- A scissor lift carries a long arm on one fixed pivot and one sliding pivot. This part is the sliding one. It also keeps the arm in line.
- Datum: the top of the arm's anodised plate, on which it slides.
- Two links turn on its sides, on faces 35.8 mm apart. Their pivots lie 6 mm up and end in M4 threads 8 mm long.
- A black-anodised aluminium bridge on the plate holds it down. The bridge is 24 mm wide, its underside 9.6 mm and its top 13 mm up, with 46.3 mm clear between its ends.
- Travel is 34.3 mm, and the part must stop against the bridge's end when the arm is lowest.
- Room above: 15.5 mm from the plate.
- The fixed pivot is then 72.6 mm away, and the gripper up to 497 mm from that pivot.
- Load: about 80 N down, estimated at full reach.
- No regular greasing; 250 a year.

Play matters most here, because the arm magnifies it. I leave 0.1 mm in height, which becomes 0.1 x 497 / 72.6 = 0.7 mm at the gripper at full reach with the arm low. Some play must stay, or the slider binds.

The block is milled from brass, which slides well on anodised aluminium and takes clean threads. It needs no coating, so the milled sizes are the running sizes.

- A channel 24.08 mm wide in its top straddles the bridge. The two shoulders beside it run on the bridge's flanks with 0.04 mm a side and keep the arm in line.
- The channel's floor carries the arm: 80 / (12 x 24) = 0.3 N/mm², a light load for a sliding face.
- It is 12 mm long, which is 46.3 less the travel of 34.3, so its end face is the lower stop.
- Each side has an M4 hole with 9.5 mm of full thread, so the 8 mm pivot threads seat before they bottom.

The part in CadQuery (millimetres):

```python
"""Slider. The top of the arm's plate, from which the brief measures, lies at z = 187 (PLATE_TOP)."""

import cadquery as cq

FOOT_Z = 193
INNER_Y = 17.9
PIVOT_THREAD = 8
PLATE_TOP = 187
KEEPER_HALF = 12


def pivot_threads(body, half, x, z):
    """M4 in both sides of a block, for the links' shoulder screws."""
    for s in (-1, 1):
        side = cq.Workplane("XZ", origin=(x, s * half, z))
        body = body.cut(side.circle(2).extrude(s * (PIVOT_THREAD + 1.5)))
        body = body.cut(side.circle(1.65).extrude(s * (PIVOT_THREAD + 3.5)))
    return body


slider = (
    cq.Workplane("XY", origin=(0, 0, PLATE_TOP + 0.05))
    .rect(12, 2 * INNER_Y)
    .extrude(FOOT_Z + 7 - (PLATE_TOP + 0.05))
)
slider = slider.cut(
    cq.Workplane("XY", origin=(0, 0, FOOT_Z + 3.55))
    .rect(12, 2 * KEEPER_HALF + 0.08)
    .extrude(7 - 3.55)
)  # its shoulders run on the flanks of the bridge (the keeper) and hold the arm in line
slider = pivot_threads(slider, INNER_Y, 0, FOOT_Z)

result = slider
```
